This shaft is the knuckle of a robot finger. A worm drives it at 20:1, and the finger's fork grips both its ends. We need 3,000 a year.

Measured along the shaft from the middle of the head:
- Bushes of 5 mm bore and 2.5 mm length start at 2.5 mm on each side. Between them is a round room of 9.2 mm.
- The head's sides are at 5.9 mm and the fork's cheeks start at 6 mm. Each cheek has a 5 mm bore and a 2 mm drive tongue. Nothing may reach past 8 mm.
- An M2 screw passes through the whole shaft.
- The worm's axis crosses at right angles, 6.2 mm away, at the middle. It is single-start and right-hand: pitch diameter 4.36 mm, tip 5.16 mm, lead 1.262 mm, 20° flanks.

Torque is 0.3 N m steady and 0.8 N m at peak, both ways. It runs in grease for life.

At 0.8 N m the teeth carry 0.8 / 0.00402 m = 199 N, so wheel and shaft are one piece of 16MnCr5, case-hardened. A separate bronze ring would have about 1 mm under its teeth. Moulding forms teeth, slots and bore together, and only the journals and the gated end are ground.

The 20 teeth are throated round the worm from the middle to one face, and plain helical to the other, so the wheel can screw out of its mould. The price is a shorter contact line than a full throat gives. The tips reach 9.0 mm, inside the 9.2 mm room.

Journals of 4.97 mm leave 0.03 mm play. The 6.4 mm hub is 4.9 mm long, and its shoulders run on the bushes' ends with 0.1 mm play in all. The bore tapers from 2.5 mm at each end to 2.37 mm in the middle: draft for two core pins, and still clear of the screw. Each end has a slot 2 mm wide and 0.8 mm deep. Shared between both ends, peak torque presses its walls with about 110 MPa.

The model, in CadQuery:

```python
"""Output shaft."""

import cadquery as cq
from math import asin, atan2, cos, degrees, hypot, pi, radians, sin, sqrt, tan

END_PLAY = 0.05
EDGE = 0.1
DRAFT = 0.5  # degrees
OUTPUT_BORE = 5
OUTPUT_SEAT_L = 2.5
BUSH_PLAY = 0.03
SHAFT_D = OUTPUT_BORE - BUSH_PLAY
HEAD_W = 11.8
HEAD_H = 17.5
CROWN_R = 6.3
NECK_H = 10
HEAD_BOTTOM = CROWN_R - HEAD_H
CENTRES = -HEAD_BOTTOM - NECK_H / 2
SIDE_WALL = 0.9
COVER_T = SIDE_WALL + OUTPUT_SEAT_L
WHEEL_ROOM_W = HEAD_W - 2 * COVER_T
SHAFT_BORE = 2.5
SHAFT_PROUD = 1.3
SHAFT_L = HEAD_W + 2 * SHAFT_PROUD
SLOT_W, SLOT_H = 2, 0.8
HUB_D, HUB_L = 6.4, WHEEL_ROOM_W - 2 * END_PLAY  # its shoulders run on the bushes' ends
PRESSURE_ANGLE = 20
WORM_MODULE, WHEEL_TEETH, WHEEL_W, WHEEL_TIP_D = 0.4, 20, 3.2, 9
WORM_BACKLASH = 0.05  # 0.7 degrees at the output
WORM_PITCH_D = 4.36
LEAD_ANGLE = degrees(asin(WORM_MODULE / WORM_PITCH_D))
WORM_LEAD = pi * WORM_MODULE / cos(radians(LEAD_ANGLE))
WORM_TIP_D = WORM_PITCH_D + 2 * WORM_MODULE
THROAT_R, GORGE_R = WORM_PITCH_D / 2 - WORM_MODULE, WORM_PITCH_D / 2 + 1.25 * WORM_MODULE  # the wheel's tips and roots, about the worm's axis


def polar(r, angle):
    return r * cos(radians(angle)), r * sin(radians(angle))


WHEEL_PITCH_D = WHEEL_TEETH * WORM_LEAD / pi


def wheel_gap(z):
    """A gap of the worm wheel, z off its middle. In the throat it is what the worm's thread sweeps as the two roll, with the backlash."""
    pitch_r, rise, slope = WHEEL_PITCH_D / 2, WORM_LEAD / 2 / pi, tan(radians(PRESSURE_ANGLE))
    wrap, helix = max(z, 0), min(z, 0) * tan(radians(LEAD_ANGLE))
    tip, root = (sqrt(r ** 2 - wrap ** 2) for r in (WORM_TIP_D / 2, GORGE_R))

    def swept(side, h, off=1):
        """The point of the thread's flank that is h from the worm's axis: where it meets the wheel's flank (off 1), or lies deepest in the gap (0)."""
        r = hypot(h, wrap)
        on_worm = rise * atan2(wrap, h) + helix + side * (WORM_LEAD / 4 + WORM_BACKLASH / 2 - (r - WORM_PITCH_D / 2) * slope)
        along = off * (h + pitch_r - CENTRES) / (rise * wrap / r ** 2 + side * slope * h / r)
        return polar(hypot(CENTRES - h, along), degrees(atan2(along, CENTRES - h) + (on_worm - along) / pitch_r))

    flanks = {side: [swept(side, tip + (THROAT_R - tip) * k / 4) for k in range(5)] for side in (-1, 1)}
    roots = {side: [swept(side, tip), swept(side, root, 0.4), swept(side, root, 0)] for side in (-1, 1)}
    return (
        cq.Workplane("XY", origin=(0, 0, z))
        .spline(flanks[-1][::-1])
        .spline(roots[-1])
        .lineTo(*roots[1][-1])
        .spline(roots[1][::-1])
        .spline(flanks[1])
        .close()
        .val()
    )


lower, upper = (
    cq.Solid.makeLoft([wheel_gap(way * (WHEEL_W + EDGE) * k / 8) for k in range(5)])
    for way in (-1, 1)
)
gap = cq.Workplane(obj=lower).union(cq.Workplane(obj=upper))

shaft = (
    cq.Workplane("XY")
    .cylinder(SHAFT_L, SHAFT_D / 2)
    .edges("%CIRCLE")
    .chamfer(EDGE)
    .union(cq.Workplane("XY").cylinder(HUB_L, HUB_D / 2))
    .union(cq.Workplane("XY").cylinder(WHEEL_W, WHEEL_TIP_D / 2))
)

# Throat and teeth wrap round the worm
throat = (
    cq.Workplane("XZ")
    .moveTo(CENTRES, -WHEEL_W / 2)
    .slot2D(WHEEL_W + 2 * THROAT_R, 2 * THROAT_R, 90)
    .revolve(360, (0, 0, 0), (0, 1, 0))
)
shaft = shaft.cut(throat)
for k in range(WHEEL_TEETH):
    shaft = shaft.cut(gap.rotate((0, 0, 0), (0, 0, 1), (k + 0.5) * 360 / WHEEL_TEETH))

bore = (
    cq.Workplane("XZ")
    .polyline([
        (0, -SHAFT_L / 2),
        (SHAFT_BORE / 2, -SHAFT_L / 2),
        (SHAFT_BORE / 2 - SHAFT_L / 2 * tan(radians(DRAFT)), 0),
        (SHAFT_BORE / 2, SHAFT_L / 2),
        (0, SHAFT_L / 2),
    ])
    .close()
    .revolve(360, (0, 0, 0), (0, 1, 0))
)
slots = (
    cq.Workplane("XY")
    .pushPoints([(0, 0, -SHAFT_L / 2), (0, 0, SHAFT_L / 2)])
    .box(HUB_D, SLOT_W, 2 * SLOT_H)
)

result = shaft.cut(bore).cut(slots)
```
